- Base of an indoor robot toy, with its visible feet in front; 200,000 a year. Ground z 0, centre x 0, deck front y 0; mm.
- Turret Ø34.2, top z 19.8, turns about (0, 3.5) on a Ø4.6 stem reaching z 26.4.
- Rear axle Ø2.5 at y 101, z 18.
- Motor 20.1×15.1×25, shaft forward, front at (7.45, 13.5, 29.5).
- Three AA cells crosswise, y 54.4/69.2/84, z 15.7; contact plates at x ±27.95; door below, its screw at (0, 95.2).
- Two racks, x ±32.6 to ±36.4, underside z 24.4, pressed down by gears at y 25 and 58. Their cross bar, y 57–62, slides 19.6 rearward between stops; thrust 36 N.
- Gear case feet: (17.6, 94.9), (17.6, 135), (−20.3, 94.9), z 27.8.
- Centre cover seats: (±24, 10, 26), (±24, 35.3, 37.5), the rear two with a 1.8 thick tongue of the gear case clamped between post and cover. Body seats: (±43.2, 74, 36), (±38.5, 136, 36).
- Board 68×26, y 105–131, underside z 16.7; screws at (±18.5, 127.5); its switch is worked from below at (0, 110).

One piece has to place two drives, the cells and the board against each other, so I mould it in ABS, with everything drawing straight up or down except the axle holes.

The floor lies at z 7 and is 1.2 mm thick. A wall at x ±36.7 does two jobs: it guides the racks with 0.47 mm to spare at their underside, draft included, and carries the axle in 2.75 mm holes, formed by a slide on each side. Rails 1.5 mm wide at the foot and 1.16 mm at the top stand under the two places where the gears press the racks down. Small blocks stop the cross bar at both ends.

The turret's stem gets a bush 10.35 mm long, because a short one would let the turret tilt. It stands in the roof of a round well that reaches down to z 3.5.

Centre cover and body sit on hollow posts, so their screws go in from below and stay out of sight. Each contact plate slides behind two lips into its own slot. The feet are hollow, with walls of nominally 1.2 mm; the sides thin to 0.9 mm at the lower edge, and the back is 1.7 to 1.8 mm thick below the floor and 2.3 to 2.5 mm above it, where it is one with the pan's front.

CAD program (FreeCAD, mm):

```python
"""Floor pan."""

import math
import FreeCAD as App
import Part
from FreeCAD import Vector

WALL = 1.2
THIN_WALL = 1
DRAFT, LEAST_DRAFT = 1, 0.6
PLAY, PIVOT_PLAY = 0.25, 0.15  # on the diameter of the axle's holes, and of the turret's bush
PILOT_D = 1.76
SCREW_HOLE_D = 2.4
BOSS_D = 4.4
PIN_D = 2.5
PIN_HOLE_D = PIN_D + PLAY


def turned(point, degrees, about=(0, 0)):
    c, s, u, v = math.cos(math.radians(degrees)), math.sin(math.radians(degrees)), point[0] - about[0], point[1] - about[1]
    return about[0] + u * c - v * s, about[1] + u * s + v * c


def polar(centre, radius, degrees):
    return turned((centre[0] + radius, centre[1]), degrees, centre)


def sine(degrees):
    return math.sin(math.radians(degrees))


def bearing(a, b):
    return math.degrees(math.atan2(b[1] - a[1], b[0] - a[0]))


FOLD = 90  # degrees through which the racks turn the gears at y 25
TYRE_D = 36
REAR_AXLE = (101, TYRE_D / 2)
SIDES = (1, -1)


def spot(axis, level, u, v):
    return Vector(*{"x": (level, u, v), "y": (u, level, v), "z": (u, v, level)}[axis])


def rectangle(u0, u1, v0, v1, r=0):
    return [(u0, v0, r), (u1, v0, r), (u1, v1, r), (u0, v1, r)]


def inset(outline, d):
    """The outline with every side moved inward by d."""
    ring = list(zip(outline[-1:] + outline[:-1], outline, outline[1:] + outline[:1]))
    way = math.copysign(1, sum(p[0] * b[1] - b[0] * p[1] for _, p, b in ring))
    moved = []
    for a, p, b in ring:
        n, m = (polar((0, 0), way, bearing(s, t) + 90) for s, t in ((a, p), (p, b)))
        k = d / (1 + n[0] * m[0] + n[1] * m[1])
        convex = math.copysign(1, way * (n[0] * m[1] - n[1] * m[0]))
        moved.append((p[0] + k * (n[0] + m[0]), p[1] + k * (n[1] + m[1]), max(p[2] - convex * d, 0.2) if p[2:] and p[2] else 0))
    return moved


def wire(axis, level, outline):
    """A closed outline; a corner's third number is its radius."""
    corners, runs = [spot(axis, level, *p[:2]) for p in outline], []
    for k, p in enumerate(corners):
        r = outline[k][2] if outline[k][2:] else 0
        if not r:
            runs.append((p,))
            continue
        a, b = (corners[k - 1] - p).normalize(), (corners[(k + 1) % len(corners)] - p).normalize()
        half = a.getAngle(b) / 2
        runs.append((p + a * (r / math.tan(half)), p + (a + b).normalize() * (r / math.sin(half) - r), p + b * (r / math.tan(half))))
    edges = []
    for run, after in zip(runs, runs[1:] + runs[:1]):
        if run[1:]:
            edges.append(Part.Arc(*run).toShape())
        if (run[-1] - after[0]).Length > 1e-6:
            edges.append(Part.LineSegment(run[-1], after[0]).toShape())
    return Part.Wire(edges)


def polyhedron(polygons):
    """A solid bounded by flat polygons."""
    return Part.Solid(Part.Shell([Part.Face(Part.makePolygon([*f, f[0]])) for f in polygons]))


def pad(axis, outline, start, end, draft=DRAFT):
    """The outline at start, extruded to end; with draft it narrows on the way."""
    if not draft:
        return Part.Face(wire(axis, start, outline)).extrude(spot(axis, end - start, 0, 0))
    top = inset(outline, abs(end - start) * math.tan(math.radians(draft)))
    if any(p[2] for p in top):
        return Part.makeLoft([wire(axis, start, outline), wire(axis, end, top)], True, True)
    low, high = [spot(axis, start, *p[:2]) for p in outline], [spot(axis, end, *p[:2]) for p in top]
    sides = [(low[k - 1], low[k], high[k], high[k - 1]) for k in range(len(low))]
    return polyhedron([low[::-1], high, *sides])


def block(axis, u0, u1, v0, v1, start, end, draft=DRAFT, r=0):
    return pad(axis, rectangle(u0, u1, v0, v1, r), start, end, draft)


def peg(axis, centre, d, start, end, draft=0):
    """A round boss, pin or hole."""
    base, way, length = spot(axis, start, *centre), spot(axis, end - start, 0, 0), abs(end - start)
    if draft:
        return Part.makeCone(d / 2, d / 2 - length * math.tan(math.radians(draft)), length, base, way)
    return Part.makeCylinder(d / 2, length, base, way)


def pilot(axis, centre, start, end):
    """The cored hole for a tapping screw, which enters at start."""
    return peg(axis, centre, PILOT_D, start, end, LEAST_DRAFT)


def lathe(centre, profile):
    """A profile of (radius, level[, corner radius]) revolved about the upright axis at centre."""
    body = Part.Face(wire("y", 0, profile)).revolve(Vector(0, 0, 0), Vector(0, 0, 1), 360)
    return body.translated(Vector(*centre, 0))


def stripe(path, w):
    """The outline of a line of width w along a path."""
    ways = [bearing(a, b) for a, b in zip(path, path[1:])]
    bends = [(a, (b - a + 180) % 360 - 180) for a, b in zip(ways[:1] + ways, ways + ways[-1:])]
    left, right = ([polar(p, s * w / 2 / sine(90 - turn / 2), way + turn / 2 + 90) for p, (way, turn) in zip(path, bends)] for s in SIDES)
    return left + right[::-1]


def facets(points, paired=False):
    """A faceted, convex body over its corners; paired: they are also mirrored across x = 0."""
    corners = [Vector(*p) for p in {*points, *((-x, y, z) for x, y, z in points if paired)}]
    count, planes = len(corners), {}
    # a plane through three corners bounds the body if no corner lies beyond it
    for i in range(count):
        for j in range(i + 1, count):
            for k in range(j + 1, count):
                normal = (corners[j] - corners[i]).cross(corners[k] - corners[i])
                if normal.Length < 1e-6:
                    continue
                normal.normalize()
                heights = [(p - corners[i]).dot(normal) for p in corners]
                if max(heights) > 1e-6:
                    normal, heights = normal * -1, [-h for h in heights]
                if max(heights) < 1e-6:
                    planes[tuple(n for n, h in enumerate(heights) if h > -1e-6)] = normal
    polygons = []
    for members, normal in planes.items():
        rim = [corners[n] for n in members]
        middle = Vector(0, 0, 0)
        for p in rim:
            middle = middle + p * (1 / len(rim))
        u = rim[0] - middle
        v = normal.cross(u)
        polygons.append(sorted(rim, key=lambda p: math.atan2((p - middle).dot(v), (p - middle).dot(u))))
    return polyhedron(polygons)


def both(*shapes):
    """The shapes and their mirror images across x = 0."""
    return [*shapes, *(s.mirror(Vector(0, 0, 0), Vector(1, 0, 0)) for s in shapes)]


def within(shape, *others):
    """What the others have in common with the shape."""
    return [solid for other in others for solid in other.common(shape).Solids]


SECTOR_MODULE, SECTOR_TEETH = 1, 25
SECTOR_R = SECTOR_MODULE * SECTOR_TEETH / 2
FLOOR_Z = 7
PAN_RIM_Z = 14.5
DECK_X = 48.5
TAIL_Y = 146
TAIL_SPLIT_Z = 30
TURRET = (0, 3.5)
NOSE_R = 20.5
WELL_X = 36.7  # inner face of the walls that guide the racks and carry the rear axle
BODY_SCREWS, BODY_POST_Z = ((43.2, 74), (38.5, 136)), 36
COVER_POSTS = (((24, 10), 26), ((24, 35.3), 37.5))
RACK_Z = 24.4
RAIL_X = 33.6
RAIL_T = 1.5
RACK_TRAVEL = SECTOR_R * math.radians(FOLD)
CROSS_BAR_Y0, CROSS_BAR_Y1, CROSS_BAR_T = 57, 62, 2
RAILS = ((18, 30), (53, 66))  # under the two meshes, which press the racks down on them
CELL_PITCH = 14.8
CELL_Y = 69.2
CELL_Z = 15.7
BAY_X, BAY_Y0, BAY_Y1, BAY_TOP = 28, 46.8, 91.6, 23
CONTACT_X = 27.95
CONTACT_T = 0.4
CONTACT_W = 11.6
LIP_X = 26.4
TONGUE_W = 2.4
TONGUE_TIP = 2.8
TAG_AT = -3.2
CONTACTS = [(s, CELL_Y - s * k * CELL_PITCH, cells) for s in SIDES for k, cells in ((0.5, 2), (-1, 1))]  # side, y, cells that it spans
DOOR_SCREW, DOOR_T, INSERT_Z, INSERT_D, INSERT_L = (0, 95.2), 1.2, 9.2, 3, 4
BOARD_Y0 = 105
BOARD_Z = 16.7
BOARD_SCREW = (18.5, 127.5)
SWITCH_AT = (0, 110)
WORM_MODULE = 0.5
WORM_R = 2.4
WORM_WHEEL_TEETH = 20
TRAVEL_MOTOR = (WORM_R + WORM_MODULE * WORM_WHEEL_TEETH / 2 + 0.05, TURRET[1] + 10, 29.5)
MOTOR_D = 20.1
MOTOR_FLATS = 15.1
MOTOR_L = 25
MOTOR_BOSS_D = 6.1
TURRET_ROOF_Z, STEM_D, BUSH_D, BUSH_Z0, BUSH_Z1 = 20.4, 4.6, 7, 17.35, 27.7
CASE_Z = 27.4
FOOT_Z = 27.8
CASE_FEET = ((17.6, 94.9), (17.6, 135), (-20.3, 94.9))


def screw_well(at, top):
    """A hollow post in the floor pan, and the room in it for a screw from below."""
    return peg("z", at, 7.7, FLOOR_Z, top, LEAST_DRAFT), [peg("z", at, 5.4, FLOOR_Z - 1, top - WALL, LEAST_DRAFT), peg("z", at, SCREW_HOLE_D, top - 2, top + 1)]


def motor_outline(u, v, flat_axis, play=0.1):
    """The 130 can's section about (u, v), as a chamfered outline with a little play."""
    a, b = MOTOR_D / 2 + play, MOTOR_FLATS / 2 + play / 2
    corners = [(a, 2), (a - 2, b - 1.2), (a - 3.3, b)]
    ring = corners + [(-p, q) for p, q in corners[::-1]] + [(-p, -q) for p, q in corners] + [(p, -q) for p, q in corners[::-1]]
    return [(u + p, v + q) if flat_axis == "v" else (u + q, v + p) for p, q in ring]


def tub(w):
    top = PAN_RIM_Z + w
    return [facets([(38.6 - w / 2, 0.3 + w, FLOOR_Z + w), (38.6 - w / 2, 79.5 - w * 1.15, FLOOR_Z + w), (DECK_X - 0.1 - w, w, 13 + w * 0.6), (DECK_X - 0.1 - w, 79.42 - w * 1.05, 13 + w * 0.6), (DECK_X - w, w, top), (DECK_X - w, 79.4 - w, top)], paired=True),
            facets([(37 - w, 122.5 + w * 1.25, FLOOR_Z + w), (37 - w, 141 - w * 0.7, FLOOR_Z + w), (46 - w, 122.62 + w, 18 + w / 2), (45.2 - w, TAIL_Y - w, 18 + w / 2), (47.9 - w, 122.75 + w * 0.77, TAIL_SPLIT_Z + w), (46 - w, TAIL_Y + 0.6 - w, TAIL_SPLIT_Z + w)], paired=True)]


def foot(w):
    return facets([(x, y, z) for y, z, d in ((-23.5 + w, 4 - w, 0.14), (-23.3 + w, 9 - w, 0.07), (-4 + w / 3, 14.3 - w, 0), (1 - w * 1.7, 14.3 - w, 0), (0.8 - w * 1.4, 4 - w, 0.14)) for x in (23.4 + w + d * (1 - w * 1.75), 40.5 - w - d * (1 - w * 1.75))])


x, y, z = TRAVEL_MOTOR
wells = [screw_well(at, top) for at, top in (*COVER_POSTS, *((at, BODY_POST_Z) for at in BODY_SCREWS))]
above_floor = facets([(37, 0, FLOOR_Z + 0.2), (37, 140.5, FLOOR_Z + 0.2), (38.4, 79, FLOOR_Z + 0.2), (48, 0, 13.2), (48, 79, 13.2), (45, 145.5, 18.5), (48, 0, 45), (45, 145.5, 45)], paired=True)

front, tail = tub(0)
pan = front.fuse([tail, block("z", -WELL_X - 1.4, WELL_X + 1.4, 70, 123.8, FLOOR_Z + WALL, FLOOR_Z, 0), *both(block("z", 39, DECK_X, 0, 7, PAN_RIM_Z, 8, DRAFT, 2))])
pan = pan.cut([*tub(WALL), block("z", -WELL_X, WELL_X, 70, 130, FLOOR_Z + WALL, 40, 0), *both(block("z", 40, DECK_X - WALL, WALL, 5.5, 15, 9.5))])
pan = pan.fuse(both(block("z", WELL_X, WELL_X + 1.4, 43, 123.8, FLOOR_Z + WALL, TAIL_SPLIT_Z, LEAST_DRAFT), *[block("z", RAIL_X, RAIL_X + RAIL_T, y0, y1, FLOOR_Z + 1, RACK_Z - 0.05, LEAST_DRAFT) for y0, y1 in RAILS]))
pan = pan.fuse(both(block("z", WELL_X + 0.8, 39.9, 72, 76, FLOOR_Z + WALL, TAIL_SPLIT_Z - 1, LEAST_DRAFT)))

# feet with their ribs
pan = pan.fuse(both(foot(0)))
pan = pan.fuse(both(*[peg("x", (yy, 9 + (yy + 23.3) * 0.275 - 0.3), 1.8, 26, 38) for yy in (-17.5, -11.5, -5.5)]))
pan = pan.cut(both(foot(WALL)))

# well of the drive turret, with the long bush for its stem
pan = pan.fuse([lathe(TURRET, [(0, 3.5), (NOSE_R - 0.15, 3.5), (NOSE_R, PAN_RIM_Z), (18.8, PAN_RIM_Z), (18.65, TURRET_ROOF_Z + WALL), (0, TURRET_ROOF_Z + WALL)])])
pan = pan.fuse([block("z", -4.6, 4.6, -17.9, -15.8, PAN_RIM_Z, FLOOR_Z), *within(block("z", -22, 22, 0.8, 26, FLOOR_Z, 16, 0), peg("z", TURRET, 2 * NOSE_R + 0.25, FLOOR_Z + 1, PAN_RIM_Z, LEAST_DRAFT))])
pan = pan.cut([lathe(TURRET, [(0, 3), (19.15, 3), (19.05, 12.3), (17.55, 13.3), (17.4, TURRET_ROOF_Z), (0, TURRET_ROOF_Z)]), block("z", -0.8, 0.8, -19, -17.2, 15, 8.5)])
pan = pan.fuse([peg("z", TURRET, BUSH_D, TURRET_ROOF_Z + 1, end, DRAFT) for end in (BUSH_Z0, BUSH_Z1)])

# cradle of the travel motor
cradle = Part.makeCompound([block("z", x - 12, x + 12, y + dy, y + dy + 1.5, FLOOR_Z + 1, z, LEAST_DRAFT) for dy in (12.4, 18)])
cradle = cradle.cut(pad("y", motor_outline(x, z, "v"), y, y + MOTOR_L, 0))
cradle = Part.makeCompound([*cradle.Solids, block("z", x - 3.5, x + 5, y - 1.5, y - 0.05, TURRET_ROOF_Z + 1, z, LEAST_DRAFT), block("z", x - 5, x + 5, y + MOTOR_L + 0.05, y + MOTOR_L + 1.7, FLOOR_Z + 1, z, LEAST_DRAFT)])
cradle = cradle.cut(peg("y", (x, z), MOTOR_BOSS_D + 0.1, y - 3, y + MOTOR_L + 3))
pan = pan.fuse(cradle.Solids)

# cell bay
pan = pan.fuse([block("z", -BAY_X - 1.3, BAY_X + 1.3, BAY_Y0 - 1.4, BAY_Y1 + 1.5, FLOOR_Z, BAY_TOP + THIN_WALL, LEAST_DRAFT)])
pan = pan.fuse([block("z", -BAY_X - 2.6, BAY_X + 2.6, BAY_Y1, 101, FLOOR_Z, FLOOR_Z + DOOR_T + 1.2), peg("z", DOOR_SCREW, 2 * INSERT_D + 0.2, FLOOR_Z + 2, INSERT_Z + INSERT_L + 1.8, DRAFT)])
pan = pan.cut([block("z", -LIP_X, LIP_X, BAY_Y0 - 0.2, BAY_Y1 + 0.2, FLOOR_Z - 1, BAY_TOP, LEAST_DRAFT), block("z", -BAY_X - 0.2, BAY_X + 0.2, BAY_Y0 - 0.2, 99.7, FLOOR_Z - 1, FLOOR_Z + DOOR_T, 0)])
pan = pan.fuse([block("z", -21, 21, CELL_Y + s * CELL_PITCH / 2 - 0.7, CELL_Y + s * CELL_PITCH / 2 + 0.7, BAY_TOP + 0.5, CELL_Z + 3.6) for s in SIDES])
pan = pan.cut(both(block("z", 11, 19, BAY_Y0 - 1.42, BAY_Y0 + 1, FLOOR_Z - 1, FLOOR_Z + 3.4, 0)))
pan = pan.cut([peg("z", DOOR_SCREW, 4.4, FLOOR_Z, INSERT_Z), peg("z", DOOR_SCREW, INSERT_D, INSERT_Z, INSERT_Z + INSERT_L), peg("z", DOOR_SCREW, 2.2, INSERT_Z, INSERT_Z + INSERT_L + 0.6)])

# each contact slides behind two lips into a slot of its own, and its tongue catches in a notch
for s, middle, cells in CONTACTS:
    half, back = (CONTACT_W + (cells - 1) * CELL_PITCH) / 2 + 0.2, CONTACT_X + 0.17
    rooms = [block("z", CONTACT_X - CONTACT_T - 0.17, back, -half, half, FLOOR_Z + 1, CELL_Z + CONTACT_W / 2 + 0.05, LEAST_DRAFT), block("z", 20, back, 1.2 - half, half - 1.2, FLOOR_Z + 1, BAY_TOP, LEAST_DRAFT),
             block("z", CONTACT_X - 0.3, 31, -TONGUE_W / 2 - 0.3, TONGUE_W / 2 + 0.3, 26, CELL_Z + TONGUE_TIP - 0.05, LEAST_DRAFT)]
    if cells == 1:
        rooms.append(block("z", CONTACT_X - 0.9, 31, 1, 1.5 - TAG_AT, 26, BAY_TOP - 1, LEAST_DRAFT))
    pan = pan.cut([room.rotated(Vector(0, 0, 0), Vector(0, 0, 1), 90 - 90 * s).translated(Vector(0, middle, 0)) for room in rooms])

# end stops of the racks
pan = pan.fuse(both(*[block("z", 20, 24, y0, y0 + 1.5, RACK_Z - 0.5, RACK_Z + CROSS_BAR_T, 0) for y0 in (CROSS_BAR_Y0 - 1.52, CROSS_BAR_Y1 + RACK_TRAVEL + 0.02)]))

# posts
way = bearing(TURRET, COVER_POSTS[0][0])
pan = pan.fuse(both(pad("z", stripe([polar(TURRET, NOSE_R - 1.2, way), COVER_POSTS[0][0]], 6.2), FLOOR_Z + 1, PAN_RIM_Z - 0.2, LEAST_DRAFT)))
pan = pan.fuse([*both(*within(above_floor, *[post for post, _ in wells]), peg("z", BOARD_SCREW, BOSS_D + 0.4, FLOOR_Z + 1, BOARD_Z, DRAFT), block("z", 24, 25.4, BOARD_Y0, BOARD_Y0 + 2, FLOOR_Z + 1, BOARD_Z)),
                *[peg("z", at, BOSS_D + 0.6, FLOOR_Z + (1 if at[1] > BOARD_Y0 else DOOR_T + 0.05), FOOT_Z, LEAST_DRAFT) for at in CASE_FEET], block("z", -7, 12, 85, 86.4, RACK_Z - 0.5, CASE_Z)])
pan = pan.cut([*both(*[hole for _, holes in wells for hole in holes], pilot("z", BOARD_SCREW, BOARD_Z, BOARD_Z - 7)), *[pilot("z", at, FOOT_Z, FOOT_Z - 9) for at in CASE_FEET]])
pan = pan.cut([peg("z", TURRET, STEM_D + PIVOT_PLAY, BUSH_Z0, BUSH_Z1, LEAST_DRAFT), peg("x", REAR_AXLE, PIN_HOLE_D, -40, 40), block("z", -4.6, 4.6, SWITCH_AT[1] - 2, SWITCH_AT[1] + 2, 5, 10, 0)])

result = pan.removeSplitter()
Part.show(result)
```
